In a motor's winding head the three phases lie in tiers, and 600 V DC can stand between neighbours. This part parts one tier from the next, at up to 155 °C. About the motor's axis, the lower phase's head fills radii of 44.7 to 49.2 mm, and its coil sides turn outward from slots at 0° and 10°, repeated every 60°. The other phases' lined bundles must rise past at 20°, 30°, 40° and 50° in each sixth, 4.5 mm wide and out to a radius of 44.3 mm. Two leads of the lower phase, up to 2.2 mm thick, come up at a radius of 42.5 mm, at 0° and 300°. A tape wrap of 98.4 mm bore surrounds everything; a 60.7 mm rotor passes inside. 20,000 a year.

The piece must cover one phase completely and still let two others through, so its outline does the work and its thickness can stay small. PPSU film, 0.25 mm thick, is cut on a steel-rule die.

A closed ring from 88.8 to 98.2 mm across covers the lower head and fits in the wrap with 0.1 mm all round. Six tongues reach inward from it, one over each pair of turned-out coil sides. Each spans 23°, where the two bundles need about 16°.

Between tongues 37° stays open. Four lined bundles at 10° spacing take about 36° of that, which leaves some 0.3 mm at each side. The tongues end at a radius of 31 mm, clear of the rotor by 0.65 mm.

Two 3 mm holes pass the phase's leads, so they need no slit to the edge. Inner corners are rounded to 0.8 mm against tearing.

The model, in CadQuery:

```python
"""Phase separator. Covers the whole head of the phase below it, whose first slot lies along +x."""

import math
import cadquery as cq

SLOTS, POLES = 36, 6  # of the motor; its slots run straight
FILM = 0.25
SEPARATOR_D = (98.2, 88.8)
TONGUE_TO = 31
TONGUE_ARC = 23
LEAD_HOLE = 3
LEAD_R = 42.5
COILS = ((0, 7), (1, 6))  # go and return slots of a group's outer and inner coil, from its first slot
SLOT_PITCH = 360 / SLOTS
GROUPS = POLES // 2
GROUP_SLOTS = SLOTS // GROUPS
FINISH_SLOT = (GROUPS - 1) * GROUP_SLOTS + COILS[-1][1]  # from a phase's first slot


def polar(radius, angle):
    return radius * math.cos(math.radians(angle)), radius * math.sin(math.radians(angle))


def separator_window():
    """Open where the bundles of the upper tiers rise; a tongue stays over each pair of the lower phase's slots."""
    reach = SEPARATOR_D[1] / 2
    pitch = 360 / POLES
    outline = cq.Workplane("XY").moveTo(*polar(TONGUE_TO, SLOT_PITCH / 2 - TONGUE_ARC / 2))
    for pole in range(POLES):
        tongue = SLOT_PITCH / 2 + pole * pitch
        start, end = tongue + TONGUE_ARC / 2, tongue + pitch - TONGUE_ARC / 2
        outline = (
            outline.threePointArc(polar(TONGUE_TO, tongue), polar(TONGUE_TO, start))
            .lineTo(*polar(reach, start))
            .threePointArc(polar(reach, tongue + pitch / 2), polar(reach, end))
            .lineTo(*polar(TONGUE_TO, end))
        )
    return outline.close().extrude(FILM).edges("|Z").fillet(0.8)


LEAD_HOLES = [polar(LEAD_R, slot * SLOT_PITCH) for slot in (0, FINISH_SLOT)]

result = (
    cq.Workplane("XY")
    .circle(SEPARATOR_D[0] / 2)
    .extrude(FILM)
    .cut(separator_window())
    .faces(">Z")
    .workplane(origin=(0, 0, 0))
    .pushPoints(LEAD_HOLES)
    .hole(LEAD_HOLE)
)
```
